Inside a lift mast, a plastic energy chain hangs from half height and loops to a moving trolley. Its fixed run must be kept in line and away from the roller chain that drives the lift.

Distances are from the mast's centre plane and from the inner face of its front wall, a steel sheet.

- Energy chain, fixed run: 60 to 80 mm from the centre plane, 2 to 26 mm off the wall.
- It peels away toward the centre plane as the trolley moves.
- Roller chain: 37 to 48.5 mm from the centre plane, 31.5 to 48.5 mm off the wall.
- The run needs guiding from about 490 mm above the floor, where the loop begins with the trolley at its lowest, to 1,680 mm.
- The fixed end link has a tab against the run's outer face, 1,680 to 1,715 mm up. Two M4 screws pass it at 1,690 and 1,704 mm, 14 mm off the wall.
- Speed 83 mm/s; 200 a year.

The mast's wall already backs the energy chain, so only two more sides are needed and the fourth stays open for the loop to peel out. One bend in 2 mm DC01 gives both, and the long free edge is welded to the wall.

The side stands 29.5 mm off the wall, flat against the chain's outer face. The lip is 26 mm wide. It passes 1.5 mm over the energy chain and reaches 4 mm beyond its inner edge, so a swaying link cannot get out to the rear. The lip ends 7.5 mm short of the roller chain.

The trough is 1,230 mm long, from 485 to 1,715 mm above the floor. That covers the end link's tab and the whole hanging run, down to about 5 mm below the loop's start with the trolley at its lowest. A trough of 1,200 mm would end at 515 mm and leave about 25 mm unguided there. Two 5.4 mm holes take self-clinching M4 nuts, because nobody can hold a loose nut behind the sheet once it is in the mast.

The model, in CadQuery:

```python
"""Track trough: x = 0 is the mast's centre plane, y = -105 the inner face of its front wall, with y to the rear, and z = 0 the floor."""

import cadquery as cq

CLINCH = {3: 4.2, 4: 5.4, 5: 6.4, 6: 8.75}  # holes for self-clinching nuts

WALL = 2
MAST_Y = -108
MAST_T = 3
TRACK_Y, TRACK_X, TRACK_W, TRACK_T = -91, (-70, 30), 24, 20
TRACK_Z = (1680, 590)
TRACK_TAB = 35
TRACK_FACES = [x - TRACK_T / 2 for x in TRACK_X]
TRACK_SCREWS = [(TRACK_Y, z + rise) for z in TRACK_Z for rise in (10, 24)]

wall, lip = TRACK_FACES[0] - WALL, TRACK_Y + TRACK_W / 2 + 1.5 + WALL
front = MAST_Y + MAST_T
top, length = TRACK_Z[0] + TRACK_TAB, 1230  # to just below the loop's start with the trolley at its lowest
middle = top - length / 2

trough = (
    cq.Workplane("XY", origin=(0, 0, top))
    .polyline(
        [
            (wall + 26, lip),
            (wall, lip),
            (wall, front),
            (wall + WALL, front),
            (wall + WALL, lip - WALL),
            (wall + 26, lip - WALL),
        ]
    )
    .close()
    .extrude(-length)
    .edges(cq.selectors.NearestToPointSelector((wall, lip, middle)))
    .fillet(1.5 + WALL)
    .edges(cq.selectors.NearestToPointSelector((wall + WALL, lip - WALL, middle)))
    .fillet(1.5)
)

screw_holes = (
    cq.Workplane("YZ", origin=(wall, 0, 0))
    .pushPoints(TRACK_SCREWS[:2])
    .circle(CLINCH[4] / 2)
    .extrude(WALL, both=True)
)

result = trough.cut(screw_holes)
```
